This gear turns the horn of a small servo. Heights in mm from the deck; angles from +x.
- Driver: acetal pinion, 8 teeth, module 0.35, 20 degrees, shift 0.15, tips 3.64, 4.8 away toward −x, teeth 3.58–6.53. Reduction 19:8. A wheel below ends at 3.58.
- Below: an idler's hub at 3.75, round a 1.1 steel potentiometer shaft that runs in a bearing in the deck and ends at 7.78; its flat is 0.3 from centre over the top 2.2 and faces 180 at mid-travel. Turn it without slack.
- Cover: space 7.4 across to 6.9, then 7.0 to 8.0; bearing bore 4.29, 8.0–9.4.
- Fixed stop: 40 degrees wide at 180, inner radius 2.55, from 7.2 up. Allow 80 degrees each way.
- Horn: 3.8 bore, 40 serrations, 1.4 tapping screw; shaft tip at most 13.5.
- 78 N mm at stall, 26 lasting; 7.8 N sideways at the horn.
- 300,000 a year.

One acetal moulding combines gear, bearing journal, stop and horn spline, so no joint between them can slip.

Nineteen teeth of module 0.35 carry 78 / 3.38 = 23 N; the face is 3.0 mm, a little longer than the mesh. Above them a 6.8 mm collar carries a lug 160 degrees wide, which leaves 80 degrees each way to the stop. At stall the lug bears on 0.8 x 0.68 mm at a radius of 2.95: 26.4 / 0.544 = 48.5 MPa, acceptable for rare contact only.

A 4.2 mm neck runs in the cover's bore with 0.09 of play, and a 4.9 mm shoulder under it takes upward pull. The spline ends at 11.95.

The lower bore is 4.0 mm deep, 0.015 tight and D-shaped at its inner end, so the potentiometer follows without slack. It leaves 0.67 mm of solid plastic below the 1.2 mm screw hole. The mould parts above the teeth, and the gate is on the shaft's end, under the horn.

The model, in FreeCAD:

```python
"""Output gear. Its underside is z = 0, 3.78 above the deck."""

import math
import FreeCAD as App
import Part
from FreeCAD import Vector


class Mesh:
    def __init__(self, module, pinion, wheel, centres, shift, pinion_d, wheel_d):
        self.module = module
        self.pinion = pinion
        self.wheel = wheel
        self.centres = centres
        self.shift = shift
        self.pinion_d = pinion_d
        self.wheel_d = wheel_d


LEAD_IN = 0.15
MESH_5 = Mesh(0.35, 8, 19, 4.8, 0.15, 3.64, 7.22)  # gear 4 to the output
PRESSURE = math.radians(20)
BACKLASH = 0.02  # of each mesh
TIP_ROOM, ROOT_BLEND = 0.2, 0.3  # in modules
HUB_PRESS = 0.015
SEAT_PLAY = 0.05
RUNNING_GAP = 0.2
END_PLAY = 0.03  # at each of the three thrust faces of a stack
PAD_H = 0.1
GEAR_2_WHEEL = 0.8
GEAR_3_WHEEL = 0.85
GEAR_4_WHEEL = 1.4
GEAR_2_Z = PAD_H + END_PLAY
GEAR_3_Z = GEAR_2_Z + GEAR_2_WHEEL + RUNNING_GAP
GEAR_4_Z = GEAR_3_Z + GEAR_3_WHEEL + RUNNING_GAP
OUTPUT_Z = GEAR_4_Z + GEAR_4_WHEEL + RUNNING_GAP
TOWER_H = 9.4
BEARING_L = 1.4
STOP_ARC = 40
HARD_STOP = 80
TIP_Z = 11.95  # above the deck
OUTPUT_FACE, OUTPUT_H = 3.0, TIP_Z - OUTPUT_Z
COLLAR_D, COLLAR_H = 6.8, 3.3
SHOULDER_D, SHOULDER_H = 4.9, TOWER_H - BEARING_L - END_PLAY - OUTPUT_Z
NECK_D, NECK_H = 4.2, TOWER_H - END_PLAY - OUTPUT_Z
SPLINE_D, SPLINE_DEPTH, SPLINE_TEETH, SPLINE_CHAMFER = 3.8, 0.15, 40, 0.3  # takes the horns of the 3.7 g class
HORN_PILOT_D, HORN_PILOT_DEPTH = 1.2, 3.5  # for a 1.4 mm tapping screw
KEY_BORE_L = 4.0  # round below, D-shaped above; the potentiometer's shaft stops on its floor
LUG_H = 0.8
LUG_ARC = 360 - 2 * HARD_STOP - STOP_ARC  # the lug stands on the collar, as a stop under the rim would be an undercut
POT_SHAFT_D = 1.1
POT_SHAFT_FLAT = 0.3
POT_KEY_L = 2.2
Z_AXIS = Vector(0, 0, 1)


def polar(r, degrees):
    return Vector(r * math.cos(math.radians(degrees)), r * math.sin(math.radians(degrees)), 0)


def involute(angle):
    return math.tan(angle) - angle


def polygon(points):
    return Part.Face(Part.makePolygon(points + points[:1]))


def tangent_arc(start, end, tangent):
    """Arc that leaves its start along a unit tangent."""
    chord = end - start
    toward_middle = tangent + chord * (1 / chord.Length)
    middle = start + toward_middle * (chord.Length ** 2 / 2 / toward_middle.dot(chord))
    return Part.Arc(start, middle, end).toShape()


def toothed(module, teeth, shift, tip_d, root_d):
    """Outline of an involute spur gear with blended roots and a tooth on +x."""
    base_r, tip_r, root_r = module * teeth / 2 * math.cos(PRESSURE), tip_d / 2, root_d / 2
    blend = ROOT_BLEND * module
    foot_r = max(base_r, root_r + blend)
    waist_r = (2 * foot_r + tip_r) / 3

    def half(r):
        thick = (math.pi / 2 + 2 * shift * math.tan(PRESSURE) - BACKLASH / 2 / module) / teeth
        return math.degrees(thick + involute(PRESSURE) - involute(math.acos(min(base_r / r, 1))))

    step = 360 / teeth
    toe = min(half(foot_r) + math.degrees(blend / root_r), 0.47 * step)

    def flank(at, side):
        return Part.Arc(*[polar(r, at + side * half(r)) for r in (foot_r, waist_r, tip_r)]).toShape()

    def root_arc(at, side):
        foot = at + side * half(foot_r)
        return tangent_arc(polar(foot_r, foot), polar(root_r, at + side * toe), polar(-1, foot))

    edges = []
    for at in (k * step for k in range(teeth)):
        edges += [
            flank(at, -1),
            Part.makeLine(polar(tip_r, at - half(tip_r)), polar(tip_r, at + half(tip_r))),
            flank(at, 1),
            root_arc(at, 1),
            Part.makeLine(polar(root_r, at + toe), polar(root_r, at + step - toe)),
            root_arc(at + step, -1),
        ]
    return Part.Face(Part.Wire(edges))


def root_under(mesh, tip_d):
    """Root diameter of the gear that meshes with these tips."""
    return 2 * mesh.centres - tip_d - 2 * TIP_ROOM * mesh.module


def wheel_outline(mesh):
    """The wheel takes the rest of the shift that the centre distance asks."""
    teeth = mesh.pinion + mesh.wheel
    working = math.acos(mesh.module * teeth / 2 * math.cos(PRESSURE) / mesh.centres)
    shifts = teeth * (involute(working) - involute(PRESSURE)) / (2 * math.tan(PRESSURE))
    return toothed(mesh.module, mesh.wheel, shifts - mesh.shift, mesh.wheel_d, root_under(mesh, mesh.pinion_d))


def eased_bore(d, depth, lead_in=LEAD_IN):
    """Cutter for a bore with a lead-in, from its mouth at z = 0 up to its floor."""
    bore = Part.makeCylinder(d / 2, depth)
    return bore.fuse(Part.makeCone(d / 2 + lead_in, d / 2, lead_in)).removeSplitter()


def keyed_bore(shaft_d, flat, depth, key_l, lead_in):
    """Cutter for a hub's seat on a shaft with a flat toward -x: tight all round, and keyed over key_l, less some room for the flat's step."""
    x, start = HUB_PRESS / 2 - flat, depth - key_l + SEAT_PLAY
    key = polygon([
        Vector(-shaft_d / 2, -shaft_d, start),
        Vector(x, -shaft_d, start + shaft_d / 2 - flat),
        Vector(x, -shaft_d, depth),
        Vector(-shaft_d / 2, -shaft_d, depth),
    ]).extrude(Vector(0, 2 * shaft_d, 0))
    return eased_bore(shaft_d - HUB_PRESS, depth, lead_in).cut(key)


def serrated(d, depth, teeth):
    return polygon([polar(d / 2 - depth * (k % 2), k * 180 / teeth) for k in range(2 * teeth)])


gear = wheel_outline(MESH_5).extrude(Vector(0, 0, OUTPUT_FACE))
for d, h in ((COLLAR_D, COLLAR_H), (SHOULDER_D, SHOULDER_H), (NECK_D, NECK_H)):
    gear = gear.fuse(Part.makeCylinder(d / 2, h - OUTPUT_FACE, Vector(0, 0, OUTPUT_FACE)))
lug = Part.makeCylinder(COLLAR_D / 2 - SEAT_PLAY, LUG_H, Vector(0, 0, COLLAR_H), Z_AXIS, LUG_ARC)
lug.rotate(Vector(0, 0, 0), Z_AXIS, -LUG_ARC / 2)
gear = gear.fuse(lug)

# serrated shaft for the horn, chamfered at its tip
spline = serrated(SPLINE_D, SPLINE_DEPTH, SPLINE_TEETH).extrude(Vector(0, 0, OUTPUT_H - NECK_H))
spline.translate(Vector(0, 0, NECK_H))
gear = gear.fuse(spline).removeSplitter()
chamfer = polygon([
    Vector(SPLINE_D / 2 - SPLINE_CHAMFER, 0, OUTPUT_H),
    Vector(SPLINE_D / 2 + SPLINE_CHAMFER, 0, OUTPUT_H - 2 * SPLINE_CHAMFER),
    Vector(SPLINE_D / 2 + SPLINE_CHAMFER, 0, OUTPUT_H),
]).revolve(Vector(0, 0, 0), Z_AXIS, 360)
gear = gear.cut(chamfer)

# the potentiometer's shaft is the gear's lower journal, and reads it without backlash
gear = gear.cut(keyed_bore(POT_SHAFT_D, POT_SHAFT_FLAT, KEY_BORE_L, POT_KEY_L, LEAD_IN))
pilot = eased_bore(HORN_PILOT_D, HORN_PILOT_DEPTH)
pilot.Placement = App.Placement(Vector(0, 0, OUTPUT_H), App.Rotation(Vector(1, 0, 0), 180))
gear = gear.cut(pilot)

result = gear.removeSplitter()
Part.show(result)
```
